Air at up to 0.6 MPa on either face drives this piston 5.5 mm in a 40 mm hard-anodised bore, 60 times a minute, on grease packed once. Take distances from the cap it rests on when drawn back. A 1 mm air hole enters the bore's wall at 1 mm. The end of a 12 mm steel shank stands at 7, and an M5 bolt from the cap's side joins the two; its head, 7.9 mm across and 4.5 high, carries a 6 × 1 mm O-ring that keeps air from passing through the bolt hole, and must not touch the cap. A boss 23 mm across reaches down to 14 and ends the stroke; round it the well is 39 mm wide, with its floor at 19. The piston carries a 40 × 33 × 2.5 mm double-acting seal and a slit rubber magnet ring, 38 × 27 × 5 mm, for outside switches. We need 2,000 a year, light enough for a robot.

Low mass and a greased bore suit 6061-T6, turned with guide land, grooves and shank seat in one chucking so that they run true, then hard anodised.

The piston is 12 mm tall. A hollow 25 mm wide and 3.5 deep passes over the boss and meets it after 5.5 mm. On the cap's side a 30 mm pad stands 0.4 mm proud, and the edge behind the seal is only 39 mm across, so air from the port reaches the ring round the pad, 44% of the face, and the rest as soon as the piston lifts.

The seal groove starts at 1.7 mm, above the air hole. A guide land of 39.85 mm follows it, and both stop short of the narrower well. The magnet's groove ends in a low 31 mm lip, over which the slit ring springs. The shank is centred in a seat 1.5 mm deep. The bolt's head sinks 4.7 mm into an 8 mm bore, on which its O-ring seals, leaving a 2.3 mm web that is squeezed between head and shank.

The part in CadQuery (millimetres):

```python
"""Piston. z = 0 is the pad toward the cap."""

import math
import cadquery as cq

EDGE = 0.3  # broken edges and lead-ins
BOLT_HOLE = 5.5
BORE = 40
SEAL_LEAD = 0.5  # length of the 30 degree lead-ins that seals pass
SEAL_LEAD_R = SEAL_LEAD * math.tan(math.radians(30))
ROD_D = 12
SEAL_GROOVE_W = 3.15  # for the piston seal, 2.5 wide
PISTON_H = 12
PISTON_PLAY = 0.15  # at the guide land, where the anodising takes 0.05 of it
PISTON_LAND_D = 39  # behind the seal
PISTON_PAD_D = 30  # meets the cap, and leaves the air a way behind the piston
PISTON_PAD_H = 0.4
PISTON_SEAL_Z = 1.7
PISTON_SEAL_GROOVE_D = 33
MAGNET_Z = 6
MAGNET_ID = 27
MAGNET_H = 5
MAGNET_PLAY = 0.1
MAGNET_LIP_D = 31  # the slit ring springs over it
HOLLOW_D = 25  # nests over the boss
HOLLOW_DEPTH = 3.5
ROD_SEAT_DEPTH = 1.5
HEAD_SEAT_D = 8
HEAD_SEAT_DEPTH = 4.7  # sinks the bolt's head under the pad


def half_section(*points):
    """A closed outline of (radius, height) points, to revolve about Z."""
    return cq.Workplane("XZ").polyline(points).close()


land, guide, lip = PISTON_LAND_D / 2, (BORE - PISTON_PLAY) / 2, MAGNET_LIP_D / 2
seal_end, magnet_end = PISTON_SEAL_Z + SEAL_GROOVE_W, MAGNET_Z + MAGNET_H + MAGNET_PLAY
hollow_z = PISTON_H - HOLLOW_DEPTH
seat_z = hollow_z - ROD_SEAT_DEPTH
piston = half_section(
    (0, 0), (PISTON_PAD_D / 2, 0), (PISTON_PAD_D / 2 + PISTON_PAD_H, PISTON_PAD_H), (land - EDGE, PISTON_PAD_H), (land, PISTON_PAD_H + EDGE),
    (land, seal_end), (guide, seal_end), (guide, MAGNET_Z), (lip, MAGNET_Z), (lip, PISTON_H - EDGE), (lip - EDGE, PISTON_H), (0, PISTON_H),
).revolve(360, (0, 0, 0), (0, 1, 0))
# Grooves for the seal and the magnet
for floor, start, end in ((PISTON_SEAL_GROOVE_D / 2, PISTON_SEAL_Z, seal_end), (MAGNET_ID / 2, MAGNET_Z, magnet_end)):
    piston = piston.cut(
        half_section((floor, start), (BORE, start), (BORE, end), (floor, end)).revolve(360, (0, 0, 0), (0, 1, 0))
    )
# Seat of the bolt's head, bolt hole, seat of the shank, and hollow
piston = piston.cut(
    half_section(
        (0, 0), (HEAD_SEAT_D / 2 + SEAL_LEAD_R, 0), (HEAD_SEAT_D / 2, SEAL_LEAD), (HEAD_SEAT_D / 2, HEAD_SEAT_DEPTH), (BOLT_HOLE / 2, HEAD_SEAT_DEPTH),
        (BOLT_HOLE / 2, seat_z), (ROD_D / 2, seat_z), (ROD_D / 2, hollow_z - EDGE), (ROD_D / 2 + EDGE, hollow_z), (HOLLOW_D / 2, hollow_z),
        (HOLLOW_D / 2, PISTON_H), (0, PISTON_H),
    ).revolve(360, (0, 0, 0), (0, 1, 0))
)

result = piston
```
